Diesel goes into this generator's tank through a screw cap on the roof. The part wanted is the neck between roof and cap; it also holds the strainer. Heights are from the roof's outer face.

The roof is flat 1 mm steel sheet with a 56 mm hole. The bought cap has an M60 x 2 thread. From its lower edge to its ceiling it is 15.6 deep, and the thread starts 4 mm above that edge. A rubber gasket, about 1.6 thick when squeezed, lies under the ceiling. The cap's edge must not touch the roof before the gasket is tight.

The strainer is a basket 49.4 across at the top, with a rim 53.6 across and 1.2 thick. It must lift out by hand, and the gasket should press on its rim.

The cap is 22 high overall, and the frame's top is 39 above the roof. Fuel and building dust are about. We build 3,000 sets a year.

The thread is 1.2 mm deep, too deep to cut in 1 mm sheet, so the neck is a separate ring of S235, turned from tube and welded to the roof. Starting from tube saves boring out a 60 mm bar.

Outside it is 60 across, with M60 x 2 from the top down to 4 mm above the roof. The plain foot keeps the thread away from the weld. The bore is 50, which lets the 49.4 basket through. The foot covers the 56 mm hole with 2 mm to spare all round.

At the mouth, a recess 54 across and 1.2 deep takes the strainer's rim. Rim and neck end at the same height, so one flat gasket presses on both. About 1.8 mm of wall remains there under the thread.

With a height of 16 and the gasket squeezed to 1.6, the cap's edge stops 2 mm above the roof. The cap's top is then 24 up, well below the frame's 39.

The part in CadQuery (millimetres):

```python
"""Filler neck."""

import cadquery as cq

NECK_H = 16

FILLER_NECK = [(25, 0), (30, 0), (30, NECK_H), (27, NECK_H), (27, NECK_H - 1.2), (25, NECK_H - 1.2)]  # thread M60 x 2

result = cq.Workplane("XZ").polyline(FILLER_NECK).close().revolve(360, (0, 0, 0), (0, 1, 0))
```
